- One sheet of a magnet rotor's core. The core is 70 mm long and carries two rows of eight magnets.
- Datum: the shaft's axis and its keyway.
- Shaft seat: 45 h6, with a keyway 6.1 mm wide and 3 mm deep. Retaining compound fills the play.
- Magnets: inner radius 42 mm, 42.5° of arc each, bonded on. They must be located round the rim.
- The two rows stand 7.5° apart, symmetrical about the keyway, to reduce cogging.
- 60 N m at peak in both directions; 4,500 rpm; up to 150 °C.
- The field turns with the rotor, so it is almost steady in this iron.
- For 3,000 motors a year.

A nearly steady field causes little iron loss, so 0.5 mm M400-50A is good enough and needs fewer sheets than a thinner grade. A compound die punches bore and rim in one stroke, which keeps the magnets concentric with the shaft.

One shape serves both magnet rows. Its eight rim ribs are set 3.75° off the symmetrical position about the key. Half the sheets are stacked turned over, which moves their ribs 3.75° the other way and gives the 7.5° step.

- **Ribs:** 1.6 mm wide and 1 mm high. The gap between magnets is 2.5° at 42 mm radius, or 1.8 mm, so each magnet has about 0.1 mm of play on each side.
- **Bore:** 45.04 mm slides over the seat and leaves a film for the compound.
- **Key:** a tongue 6 mm wide and 2.5 mm high is part of the sheet. At 60 N m the whole core shears it at 2,670 N/(6 x 70) = 6 MPa.

The part in OpenSCAD (millimetres):

```openscad
// Rotor lamination. Its poles stand half the skew off its key, so that the second half of the stack, turned over, gives the offset row.

$fn = 360;

rotor_sheet = 0.5;
poles = 8;
skew = 7.5;
core_d = 84;
core_seat_d = 45;
core_play = 0.04;
core_key_w = 6;
core_key_h = 2.5;
core_rib_w = 1.6;
core_rib_h = 1;

module ribs() {
    for (i = [0 : poles - 1])
        rotate(skew / 2 + 180 / poles + i * 360 / poles)
            translate([core_d / 2, 0])
                square([2 * core_rib_h, core_rib_w], center = true);
}

module key() {
    translate([core_seat_d / 2, 0])
        square([2 * core_key_h, core_key_w], center = true);
}

module lamination() {
    linear_extrude(rotor_sheet) {
        difference() {
            union() {
                circle(d = core_d);
                ribs();
            }
            circle(d = core_seat_d + core_play);
        }
        key();
    }
}

lamination();
```
